Across the open top of a survey drone's body, something must tie the four arm roots together and still let the battery out. From the body's centre (x to the aircraft's left, y to the rear), it lies in an opening of 148 mm radius on twelve M3 inserts at radius 142 mm, 4° to each side of every arm (45°, 135°, 225°, 315°) and 33° anticlockwise past it; the battery, 135 mm in x by 205 mm in y, lifts through it, and so does its plug, 22 mm wide, from a socket below at x = 96 mm, y = 46 mm. At 0°, 90°, 180° and 270° a dome hook comes down outside radius 142 mm and sweeps from 20 mm clockwise to 16 mm anticlockwise of that line, and a satellite receiver 50 mm across stands at x = -104 mm on M3 screws at x = -88 and -120 mm; its lead comes up from below at x = -88 mm, y = -34 mm. Every arm pushes inward with up to 260 N; 500 a year, outdoors.

This is a flat ring loaded in its own plane, with many openings, so I laser-cut it from sheet. Aluminium 7075-T6 at 1.2 mm keeps it light, and anodising protects it.

The disc has a radius of 147.5 mm, 0.5 mm less than its opening. The battery's window is 143 x 212 mm, which leaves 4 mm and 3.5 mm on each side for an unsteady hand. The battery's plug lies beside that window, at x = 85 to 107 mm, so a rounded opening reaches out to x = 127 mm to let it up. The opening at y = -45 mm beside the receiver passes the receiver's lead. The other openings save mass. At x = -104 mm the sheet stays whole under the receiver.

Four notches from radius 137.5 mm outward let the hooks through. They are 46.5 mm long, which leaves the hooks 1.5 mm at the clockwise end of their sweep and 9 mm at the other. Inside the notches the ring is at its narrowest, 10.5 mm. If one such strip took an arm's whole push, it would bear 260 / (10.5 x 1.2) = 21 MPa, before bending. The twelve screw holes round the edge are 4 mm for M3, because moulded inserts never sit exactly in place.

CAD program (CadQuery, mm):

```python
"""Top frame."""

from math import cos, radians, sin
import cadquery as cq

CW, CCW = -1, 1
ROTORS = [  # name, bearing of the arm, hand seen from above, bearing of one blade; the aircraft faces -y
    ("front left rotor", -45, CW, 60),
    ("rear left rotor", 45, CCW, 2),
    ("rear right rotor", 135, CW, 49),
    ("front right rotor", -135, CCW, 70),
]
M3_CLEAR = 3.4
RIM_OPEN_R = 148
RIM_LUG_R = 142
RIM_LUGS = [bearing + turn for _, bearing, _, _ in ROTORS for turn in (-4, 4, 33)]  # two over each sleeve, one between sleeves
LATCHES = 4
FRAME_R, FRAME_T = RIM_OPEN_R - 0.5, 1.2
FRAME_OPENINGS = [((0, 0), 143, 212, 5), ((0, 0), 90, 254, 20), ((50, 0), 154, 170, 75), ((-103, 45), 44, 34, 10), ((-103, -45), 44, 34, 10)]
FRAME_NOTCH_R, FRAME_NOTCH = 137.5, (-21.5, 25)  # the dome's hooks go down through these notches only
GNSS_X = -104
GNSS_SCREW_X = 16
DECK_HOLE = 4


def polar(radius, count, start=0):
    return [(radius * cos(radians(a)), radius * sin(radians(a))) for a in (start + 360 * k / count for k in range(count))]


def shifted(points, by):
    return [(x + by[0], y + by[1]) for x, y in points]


FRAME_SCREWS = [polar(RIM_LUG_R, 1, bearing)[0] for bearing in RIM_LUGS]
GNSS_SCREWS = shifted(polar(GNSS_SCREW_X, 2), (GNSS_X, 0))

frame = cq.Workplane("XY").circle(FRAME_R).extrude(FRAME_T)

for (x, y), width, length, radius in FRAME_OPENINGS:
    opening = cq.Workplane("XY").rect(width, length).extrude(FRAME_T).edges("|Z").fillet(radius)
    frame = frame.cut(opening.translate((x, y, 0)))

notch = (
    cq.Workplane("XY")
    .box(20, FRAME_NOTCH[1] - FRAME_NOTCH[0], FRAME_T, centered=False)
    .edges("|Z")
    .fillet(2)
    .translate((FRAME_NOTCH_R, FRAME_NOTCH[0], 0))
)
for k in range(LATCHES):
    frame = frame.cut(notch.rotate((0, 0, 0), (0, 0, 1), 360 * k / LATCHES))

for points, d in ((FRAME_SCREWS, DECK_HOLE), (GNSS_SCREWS, M3_CLEAR)):
    frame = frame.cut(cq.Workplane("XY").pushPoints(points).circle(d / 2).extrude(FRAME_T))

result = frame
```
